This is the fingertip that a prosthetic hand's thumb pinches against. Coordinates start at its hinge line, with y to the tip and z to the palm side.
- Length 21 mm; 15.5 mm wide at the hinge; flat back at z = -6.
- The joint closes by 70 degrees, and the neighbour's stop face takes 35. The neighbour has sockets of 2.7 mm radius on the hinge line.
- A flexible strip, 9 × 3 mm, centred at z = -0.8, enters 10 mm deep. A 2.5 × 6 mm pin from the back locks it at y = 5.5.
- A 0.8 mm cord comes in 3 to 4 mm up the stop face, under a lip centred 6 mm up it, and ends here, knotted in a metal cup of 3.5 mm diameter and 4 mm length, chamfered 0.2 mm round its foot. It pulls up to 120 N.
- A bought rubber cap with a 1 mm wall covers the tip, and is pierced for the cup.
- In a pinch of about 7 N the thumb's face arrives on a plane 2 mm out from (0, 21, 2.5). Its direction is 50 degrees round from the palm side toward the thumb, and 35 degrees toward the tip. The cup must stay behind the rubber there.

The thumb comes in obliquely, so a round tip would touch it at a point. I cut a flat on the given plane and carry it through to the core under the cap, so that the rubber keeps its 1 mm there.

From 8.5 mm past the hinge the core is about 1 mm smaller all round, and the cap finishes flush with the rest of the segment.

The cord enters under a lip of 2 mm radius, runs along a slot above the strip's pocket and leaves through a 1.6 mm bore. That bore tilts 13 degrees toward the nail, which takes the cup away from the pinching face. The cup sits in a 3.7 mm seat. On the ring left round the bore, about 5.5 mm², 120 N makes 22 MPa, which PA12 bears.

A heel of 2.5 mm radius on the hinge line passes thrust to the neighbour, and a stop face at 35 degrees completes the 70. The tilted bore and the pocket are simple to sinter, so the part is nylon powder, printed on its back.

The part in CadQuery (millimetres):

```python
"""Index distal."""

from math import atan2, cos, degrees, hypot, pi, radians, sin, sqrt, tan
import cadquery as cq

LEAD_IN = 0.4
BACK = -6
KEEL = -7.5
FINGER_FULL = 3.2
LENGTHS, WIDTHS, PADS = (23, 27, 21), (18.5, 17, 15.5, 13), (9, 11, 10)  # segment lengths, widths at root, joints and tip, heights of the pads
STUB, STUB_TOP, TIP_ROUND, PAD_ROUND, SHOULDER = 16, 9, 6, 8, 1.5
TIP_FLAT, TIP_Z = 0.4, 2.5  # what is left of the section at a fingertip, and the height of its middle
PINCH_FLAT = (-50, 35, 2)  # roll from the palm side toward the other tip, pitch toward its own end, distance from the middle of that end
NOTCH = 35
SLIT, CREASE, LEDGE_Z, LEDGE_LIP = 0.2, 1.2, -3, -2.6  # the backs of two segments meet as the opening stop
HEEL_R = 2.5
WEB, WEB_Z, WEB_PLAY = 6, -0.8, 0.4  # a flexure's free length; this far behind the hinge it has that length both straight and shut
TAB, TAB_PLAY, TAB_CORNER = 7, 0.1, 1  # its bonded tabs
PIN_D, PIN_L, PIN_AT, PIN_SUNK = 2.5, 6, 5.5, 1.7  # a pin from the back of the hand locks each tab
WEB_W, TAB_W, SHEET = 9, 9, 3  # web width, tab width, sheet
CAP_T, CAP_RIM = 1, 1.5  # a cap's wall, and its rim beyond the notch
SLOT_W = 2
SLOT_FLOOR = 0.8
TIP_BORE = 1.6
LIP_R = 2
LIP_AT = 6
STOP_D = 3.5
STOP_L = 4
STOP_PROUD = 1.6
STOP_TILT = 13  # toward the nail, which keeps this cup behind the rubber that pinches
PUSH_FIT = 0.2
FAR = 150  # reach of a cut that goes right through


def row_at(rows, s, run):
    """The row at s on curves that pass through the given rows and never overshoot them."""
    steps = [b - a for a, b in zip(run, run[1:])]
    rates = [[(v - u) / h for u, v in zip(a, b)] for a, b, h in zip(rows, rows[1:], steps)]
    slopes = [rates[0], *([2 * p * q / (p + q) if p * q > 0 else 0 for p, q in zip(a, b)] for a, b in zip(rates, rates[1:])), rates[-1]]
    k = min(sum(r <= s for r in run), len(steps)) - 1
    t, h = (s - run[k]) / steps[k], steps[k]
    return [(1 + 2 * t) * (1 - t) ** 2 * a + t * (1 - t) ** 2 * h * p + t * t * (3 - 2 * t) * b + t * t * (t - 1) * h * q
            for a, b, p, q in zip(rows[k], rows[k + 1], slopes[k], slopes[k + 1])]


def evenly(rows, count):
    """Rows at even steps, since a loft through uneven sections bulges."""
    run = [0]
    for a, b in zip(rows, rows[1:]):
        run.append(run[-1] + hypot(b[0] - a[0], max(abs(v - u) for u, v in zip(a[1:4], b[1:4]))))
    return [row_at(rows, run[-1] * k / (count - 1), run) for k in range(count)]


def oval(y, width, low, high, full=FINGER_FULL, count=24):
    """A section across y."""
    points = []
    for k in range(count):
        u, v = sin(2 * pi * k / count), -cos(2 * pi * k / count)
        r = (abs(u) ** full + abs(v) ** full) ** (-1 / full)
        points.append(cq.Vector(width / 2 * u * r, y, (low + high) / 2 + v * r * (high - low) / 2))
    return cq.Wire.assembleEdges([cq.Edge.makeSpline(points, periodic=True, parameters=list(range(count + 1)))])


def digit_skin(inset=0):
    """A whole digit before it is notched, from its stub in the palm to its round tip; less inset all round."""
    stations = [sum(LENGTHS[:k]) for k in range(len(LENGTHS))]
    tip, tops = sum(LENGTHS) - inset, [pad + SHOULDER for pad in PADS]
    rows = [(-STUB, WIDTHS[0] - 3, KEEL, STUB_TOP)]
    for k, (s, w) in enumerate(zip(stations, WIDTHS)):
        rows.append((s, w - 2 * inset, KEEL + 2 * inset, max(tops[max(k - 1, 0):k + 1]) - inset))
    width, low, high = WIDTHS[-1] - 2 * inset, BACK + 1 + inset, PADS[-1] - 1 - inset
    for f in (1, 0.95, 0.85, 0.7, 0.55, TIP_FLAT):
        rows.append((tip - (TIP_ROUND - inset) * (1 - sqrt(1 - f * f) / sqrt(1 - TIP_FLAT ** 2)), width * f, TIP_Z + (low - TIP_Z) * f, TIP_Z + (high - TIP_Z) * f))
    skin = cq.Solid.makeLoft([oval(*row) for row in evenly(rows, 30)])
    return cq.Workplane(obj=skin).translate((0, -sum(LENGTHS[:-1]), 0))


def notch_side(lean, rise):
    """One side of a joint in side view, from the back of the hand up to rise on the notch face."""
    slope = tan(radians(lean))
    return [(SLIT / 2 + CREASE, BACK), (SLIT / 2, BACK + CREASE), (SLIT / 2, SLIT / 2 / slope), (rise * slope, rise)]


def side_view(width):
    """A workplane in side view, from which an extrusion by width is centred."""
    return cq.Workplane("YZ", origin=(-width / 2, 0, 0))


def blind_hole(d, depth):
    """A hole along z, with a lead-in at z = 0."""
    return (
        cq.Workplane("XZ")
        .polyline([(0, 0), (d / 2 + LEAD_IN, 0), (d / 2, LEAD_IN), (d / 2, depth), (0, depth)])
        .close()
        .revolve(360, (0, 0), (0, 1))
    )


def pocket():
    """Room for a flexure: its web's window between the heels, its tabs and their glue with a lead-in at each mouth, and the hole of its pin."""
    thick, wide = SHEET + 2 * TAB_PLAY, WEB_W + 2 * WEB_PLAY
    tabs = cq.Workplane("XY").box(TAB_W + 2 * TAB_PLAY, WEB + 2 * (TAB + TAB_PLAY), thick).edges("|Z").chamfer(TAB_CORNER)
    mouth = cq.Workplane("XY").box(wide, WEB + 2 * LEAD_IN, thick).edges("|Z").fillet(LEAD_IN)
    window = (
        side_view(wide)
        .polyline([(-WEB / 2, LEDGE_LIP), (0, LEDGE_Z), (WEB / 2, LEDGE_LIP), (WEB / 2, WEB), (-WEB / 2, WEB)])
        .close()
        .extrude(wide)
    )
    pin = blind_hole(PIN_D + PUSH_FIT, PIN_L + PIN_SUNK).translate((0, PIN_AT, BACK))
    return tabs.union(mouth).translate((0, 0, WEB_Z)).union(window).union(pin)


def slot(near, far, floor, end):
    """A cord's slot through a segment, under a roof that runs from lip to lip; near and far: their centres in side view."""
    (y0, z0), (y1, z1) = near, far
    roof = (
        side_view(SLOT_W)
        .center((y0 + y1) / 2, (z0 + z1) / 2)
        .slot2D(hypot(y1 - y0, z1 - z0) + 2 * LIP_R, 2 * LIP_R, degrees(atan2(z1 - z0, y1 - y0)))
        .extrude(SLOT_W)
    )
    return (
        side_view(SLOT_W)
        .polyline([(0, floor), (end, floor), (end, z1), near, (0, z0)])
        .close()
        .extrude(SLOT_W)
        .cut(roof)
    )


def pinch_flat(inset=0):
    """All that lies outside the tip's flat."""
    roll, pitch, out = radians(PINCH_FLAT[0]), radians(PINCH_FLAT[1]), PINCH_FLAT[2]
    facing = cq.Vector(cos(pitch) * sin(roll), sin(pitch), cos(pitch) * cos(roll))
    origin = cq.Vector(0, LENGTHS[-1], TIP_Z) + facing * (out - inset)
    return cq.Workplane(cq.Plane(origin=origin, normal=facing)).rect(FAR, FAR).extrude(FAR)


def segment():
    """The outside of the last segment, with its own hinge at the origin."""
    crest, width = PADS[-1] + SHOULDER + 1, 2 * max(WIDTHS)
    corners = [*notch_side(NOTCH, crest), (length + 2, crest), (length + 2, BACK)]
    heel = side_view(width).circle(HEEL_R).extrude(width)
    return (
        side_view(width)
        .polyline(corners)
        .close()
        .extrude(width)
        .edges(cq.selectors.NearestToPointSelector((0, crest * tan(radians(NOTCH)), crest)))
        .fillet(PAD_ROUND)
        .union(heel)
        .intersect(digit_skin())
        .cut(pinch_flat())
    )


def cap_room():
    """All that lies outside the core of a last segment, from its cap's rim on."""
    core = digit_skin(CAP_T).cut(pinch_flat(CAP_T))
    rim = PADS[-1] * tan(radians(NOTCH)) + CAP_RIM
    return cq.Workplane("XY").box(FAR, FAR / 2 - rim, FAR).translate((0, (rim + FAR / 2) / 2, 0)).cut(core)


length = LENGTHS[-1]
near = (LIP_AT * sin(radians(NOTCH)), LIP_AT * cos(radians(NOTCH)))
end = WEB / 2 + TAB - 1
slot_floor = WEB_Z + SHEET / 2 + TAB_PLAY + SLOT_FLOOR

# where the bore passes the end of the pocket, z pointing out of the tip
tilt = radians(STOP_TILT)
tip_bore = cq.Workplane(cq.Plane(origin=(0, WEB / 2 + TAB, TIP_Z), xDir=(1, 0, 0), normal=(0, cos(tilt), -sin(tilt))))
bore = tip_bore.workplane(offset=-LIP_R).circle(TIP_BORE / 2).extrude(length)
# the cord stop's seat
stop_seat = (
    tip_bore.workplane(offset=length - WEB / 2 - TAB + STOP_PROUD - STOP_L)
    .circle((STOP_D + PUSH_FIT) / 2)
    .extrude(2 * STOP_L)
)

result = (
    segment()
    .cut(pocket())
    .cut(slot(near, (end + 1, TIP_Z + TIP_BORE + LIP_R), slot_floor, end))
    .cut(cap_room())
    .cut(bore)
    .cut(stop_seat)
)
```
